This is the lower half of a robotic mower's sprung bumper, 20,000 a year, outdoors.

Origin on the ground under the rear axle, x forward, z up. It hangs on five 9 mm sliders under the chassis, in a gap from z 100.85 to 104.15: (361, ±56), (265, ±56) and (325, 0). It moves back 5 mm and swings 0.8° each way at half stroke, and mustn't wedge when a corner is hit. Behind its sides, fixed skirts end at x 290. Two 10 mm springs along x, at y ±20 and z 109.3, push its seats forward from x 335 with 8.5 N each. Two 6 x 3 mm magnets sit at (345, ±32), tops at z 117.

The painted nose rests on it along a line through (405, 108) that rises forward by 5.5°. The nose's screw posts face back at z 134: x 417, y ±45 and x 399, y ±108. Charging contacts need a recess floor at x 448, and screws at (434, ±22), z 97. The front, at x 454, takes 200 N at z 75.

The band is skin, slide and bracket at once, so I mould it in one piece of black ASA. A slide from the front forms the contacts' recess.

The skin is 3 mm thick. Behind it a flat runner, also 3 mm, lies between z 101 and 104, with 0.15 mm of play above and below. The middle slot is 9.3 mm wide and guides the band. The other four are 12.6 mm wide, so a hit on a corner turns it and can't jam it. In a straight push, only the front pair, 14 mm long, stops it. They share 200 N. Each round slider meets a flat slot end along a 3 mm line, which must be tested. The other three slots are 1 mm longer. Pushed hard at a corner, the band turns about 1.2° and then its end meets the skirt, 5.2 mm behind it, so that must be tested too.

The push comes in 26 mm below the runner and tries to bend it, so four ribs, 18 mm deep, run under it towards the front. Gusseted tabs rise to the nose's screws. Short walls take the springs, and two posts hold the magnets. A 12 mm hole passes the charging wires.

The part in CadQuery (millimetres):

```python
"""Front band."""

import math
import cadquery as cq

WALL = 3
PLAN_SIDE = [(-120, 0), (-118, 70), (-108, 135), (-85, 174), (-40, 198), (29, 211), (119, 209), (218, 199), (295, 186), (353, 174), (398, 161)]  # half the mower's outline (x, y) at height PLAN_Z
PLAN_FRONT = [(454, 0), (449, 58), (436, 108), (415, 149)]
PLAN_Z, PLAN_DRAFT = 95, 1
LIP_X, LIP_Z, BAND_RISE = 405, 108, 5.5  # the band's top edge, which the nose rests on, rises forward
SEAM_X = 290
SEAM_GAP = 5.2
BAND_BOTTOM = 50
BIG = dict(d=3.9, pilot=3, clear=4.4, boss=8.4)
SMALL = dict(d=2.9, pilot=2.2, clear=3.3, boss=6.4)
RIB = 1.8
MAGNET_D = 6
MAGNET_H = 3
GLUE_GAP = 0.1
END_PLAY = 0.5
FLOOR_Z = 118
FRONT_X = 345
BUMP = 5
DECK_Z, DECK_REAR, RUNNER_REAR, RUNNER_HALF = 101, 378, 253, 73
DECK_TOP = DECK_Z + WALL
RUNNER_RIBS, RUNNER_DEPTH = (-71, -37, 37, 71), 18
FRONT_SLIDERS, REAR_SLIDERS, MIDDLE_SLIDER = [(361, y) for y in (-56, 56)], [(265, y) for y in (-56, 56)], (325, 0)
SLIDER_D = 9
SLIDER_PLAY = 0.15
SWING_PLAY = 1.8
BUMP_SPRING = dict(wire=0.9, outer=10, active_coils=9, free_length=45, fitted_length=35)
SPRING_X, SPRING_YS, SPRING_Z = 300, (-20, 20), DECK_TOP + 5.3
BUMP_MAGNETS, BUMP_MAGNET_Z = [(FRONT_X, y) for y in (-32, 32)], FLOOR_Z - 1
NOSE_SCREWS, NOSE_SCREW_Z = [(x, s * y) for s in (-1, 1) for x, y in ((417, 45), (399, 108))], 134
CONTACT_YS = (-22, 22)
CONTACT_X = 448
CONTACT_T = 0.76
CONTACT_Z, CONTACT_SCREW_X, CONTACT_TAIL, DECK_HOLE_X = 97, 434, 9, 398
DOCK_W, DOCK_H, DOCK_Z = 68, 15, 91.5  # the recess for the dock's fingers


def tan(degrees):
    return math.tan(math.radians(degrees))


def turned(*profile):
    """A body of revolution about z, from (radius, z) corners."""
    return cq.Workplane("XZ").polyline(profile).close().revolve(360, (0, 0, 0), (0, 1, 0))


def peg(d, root, tip, draft=1):
    """A round post that is d across at its tip and grows towards its root."""
    return turned((0, root), (d / 2 + abs(tip - root) * tan(draft), root), (d / 2, tip), (0, tip))


def bore(d, mouth, floor, lead=0.5, draft=0):
    """The room of a hole with a lead-in at its mouth."""
    return turned((0, mouth), (d / 2 + lead, mouth), (d / 2, mouth + math.copysign(lead, floor - mouth)), (d / 2 - abs(floor - mouth) * tan(draft), floor), (0, floor))


def pilot(screw, mouth, floor):
    """The hole that a thread-forming screw bites in."""
    return bore(screw["pilot"], mouth, floor, 0.4, 0.55)


def slab(x, y, z0, z1, length, width, radius, draft=0):
    """A block with round corners, of that size at z0 and smaller towards z1 by draft degrees."""
    outline = cq.Sketch().rect(length, width)
    if radius:
        outline = outline.vertices().fillet(radius).reset()
    block = cq.Workplane("XY").placeSketch(outline).extrude(abs(z1 - z0), taper=draft)
    if z1 < z0:
        block = block.rotate((0, 0, 0), (1, 0, 0), 180)
    return block.translate((x, y, z0))


def fin(thick, *profile):
    """A gusset along x from (x, z) corners; it is thickest at the first corner's height."""
    root = profile[0][1]
    sides = [
        cq.Wire.makePolygon([cq.Vector(x, s * (thick / 2 - abs(z - root) * tan(0.5)), z) for x, z in profile], close=True)
        for s in (-1, 1)
    ]
    return cq.Workplane(obj=cq.Solid.makeLoft(sides, True))


def at(places, shape):
    """Copies of a shape, one at each place."""
    return cq.Workplane("XY").pushPoints(places).eachpoint(lambda loc: shape.val().moved(loc))


def plan_wire(z, depth):
    """The outline seen from above, at height z: tail and sides, the bowed front, and a round corner on each side."""
    shift = depth + (z - PLAN_Z) * tan(PLAN_DRAFT)

    def inset(half, n, way):
        points = [cq.Vector(x, -y, z) for x, y in half[:0:-1]] + [cq.Vector(x, y, z) for x, y in half]
        c = cq.Edge.makeSpline(points)
        return cq.Edge.makeSpline(
            [c.positionAt(k / n) + c.tangentAt(k / n).cross(cq.Vector(0, 0, way)) * shift for k in range(n + 1)]
        )

    side, front = inset(PLAN_SIDE, 60, 1), inset(PLAN_FRONT, 12, -1)
    corners = [
        cq.Edge.makeSpline(
            [side.positionAt(end), front.positionAt(end)],
            [side.tangentAt(end) * way, front.tangentAt(end) * -way],
        )
        for end, way in ((0, -1), (1, 1))
    ]
    return cq.Wire.assembleEdges([side, corners[1], front, corners[0]])


def plan(depth, low=30, high=270):
    return cq.Workplane(obj=cq.Solid.makeLoft([plan_wire(z, depth) for z in (low, high)], True))


def band_z(x):
    return LIP_Z + (x - LIP_X) * tan(BAND_RISE)


def side_cut(*points):
    """A side-view outline, drawn through the whole width."""
    return cq.Workplane("XZ", origin=(0, 300, 0)).polyline(points).close().extrude(600)


def below_band(x0, x1, drop=0, low=BAND_BOTTOM):
    return side_cut((x0, low), (x1, low), (x1, band_z(x1) - drop), (x0, band_z(x0) - drop))


def dock_recess():
    outside = 470
    spread = (outside - CONTACT_X) * tan(2)
    recess = slab(0, DOCK_Z, outside, CONTACT_X, DOCK_W + 2 * spread, DOCK_H + 2 * spread, 3 + spread, 2)
    return cq.Workplane(obj=recess.val().moved(cq.Location(cq.Plane.named("YZ"))))


def contact_slots():
    return (
        cq.Workplane("YZ", origin=(CONTACT_X - 5, 0, 0))
        .pushPoints([(y, CONTACT_Z - CONTACT_T / 2 - 0.25) for y in CONTACT_YS])
        .rect(CONTACT_TAIL + 0.6, CONTACT_T + 0.7)
        .extrude(6)
    )


rear, spring_end = SEAM_X + SEAM_GAP, SPRING_X + BUMP_SPRING["fitted_length"]
above_deck = cq.Workplane(obj=cq.Solid.makeLoft([plan_wire(DECK_TOP, WALL), plan_wire(DECK_TOP + 14, WALL - 0.6)], True))
band = (
    below_band(rear, 500)
    .cut(plan(WALL).intersect(side_cut((280, 40), (510, 40), (510, DECK_Z), (DECK_REAR, DECK_Z), (DECK_REAR - 1, band_z(DECK_REAR - 1) - WALL), (280, band_z(280) - WALL))))
    .cut(plan(14).intersect(side_cut((280, 40), (DECK_REAR, 40), (DECK_REAR, 130), (280, 130))))
    .cut(above_deck.intersect(side_cut((DECK_REAR - 2, 90), (510, 90), (510, 130), (DECK_REAR - 2, 130))))
    .union(slab(CONTACT_X + 6, 0, DECK_Z, DOCK_Z - DOCK_H / 2 - WALL, 18, DOCK_W + 2 * WALL + 1, 2, 1))
    .intersect(plan(0))
    .cut(dock_recess())
    .cut(contact_slots())
)

# the runner under the chassis, with its slots, spring seats and magnet posts
runner_rib = fin(2.2, (RUNNER_REAR + 20, DECK_Z), (CONTACT_SCREW_X - 4, DECK_Z), (DECK_REAR + 7, DECK_Z - RUNNER_DEPTH), (DECK_REAR - 38, DECK_Z - RUNNER_DEPTH))
band = (
    band
    .union(slab((RUNNER_REAR + DECK_REAR) / 2 + 5, 0, DECK_Z, DECK_TOP, DECK_REAR - RUNNER_REAR + 10, 2 * RUNNER_HALF, 8))
    .union(at([(0, y) for y in RUNNER_RIBS], runner_rib))
)
for places, ends, sides in ((FRONT_SLIDERS, 0, SWING_PLAY), (REAR_SLIDERS, END_PLAY, SWING_PLAY), ([MIDDLE_SLIDER], END_PLAY, SLIDER_PLAY)):
    band = band.cut(at(places, slab(BUMP / 2, 0, DECK_Z, DECK_TOP, SLIDER_D + BUMP + 2 * ends, SLIDER_D + 2 * sides, SLIDER_D / 2)))
spring_places = [(0, y) for y in SPRING_YS]
band = (
    band
    .union(at(spring_places, slab(spring_end + 1.5, 0, DECK_TOP, SPRING_Z + 5, 3, 10, 0, 0.5)))
    .union(at(spring_places, fin(RIB, (spring_end + 2, DECK_TOP), (spring_end + 12, DECK_TOP), (spring_end + 2, SPRING_Z + 4))))
    .union(at(BUMP_MAGNETS, peg(10, DECK_TOP, BUMP_MAGNET_Z)))
    .cut(at(BUMP_MAGNETS, peg(4, DECK_Z, BUMP_MAGNET_Z, 0.5)))
    .cut(at(BUMP_MAGNETS, bore(MAGNET_D + GLUE_GAP, BUMP_MAGNET_Z, BUMP_MAGNET_Z - MAGNET_H, 0.3)))
)

# the tabs that the nose is screwed to
slim = (NOSE_SCREW_Z - DECK_TOP) * tan(0.5)
clear = BIG["clear"] / 2
screw_slot = (
    cq.Workplane("YZ", origin=(-5, 0, 0))
    .moveTo(-clear, 0)
    .threePointArc((0, -clear), (clear, 0))
    .lineTo(clear + 8 * tan(3), 8)
    .lineTo(-clear - 8 * tan(3), 8)
    .close()
    .extrude(7)
)
band = (
    band
    .union(at(NOSE_SCREWS, slab(-WALL / 2, 0, DECK_TOP, NOSE_SCREW_Z + 6, WALL + 2 * slim, 20, 0, 0.5)))
    .union(at([(x, y + dy) for x, y in NOSE_SCREWS for dy in (-7.5, 7.5)], fin(2, (-1, DECK_TOP), (-14, DECK_TOP), (-1, NOSE_SCREW_Z + 2))))
    .cut(at([(x, y, NOSE_SCREW_Z) for x, y in NOSE_SCREWS], screw_slot))
)

contact_screws = [(CONTACT_SCREW_X, y) for y in CONTACT_YS]
band = (
    band
    .union(at(contact_screws, peg(SMALL["boss"] + 1, DECK_Z, CONTACT_Z)))
    .union(at(contact_screws, peg(SMALL["boss"], DECK_TOP, DECK_TOP + 4)))
    .cut(at(contact_screws, pilot(SMALL, CONTACT_Z, DECK_TOP + 2.4)))
    .cut(at([(DECK_HOLE_X, 0)], peg(12, DECK_Z, DECK_TOP, 0)))
)

result = band
```
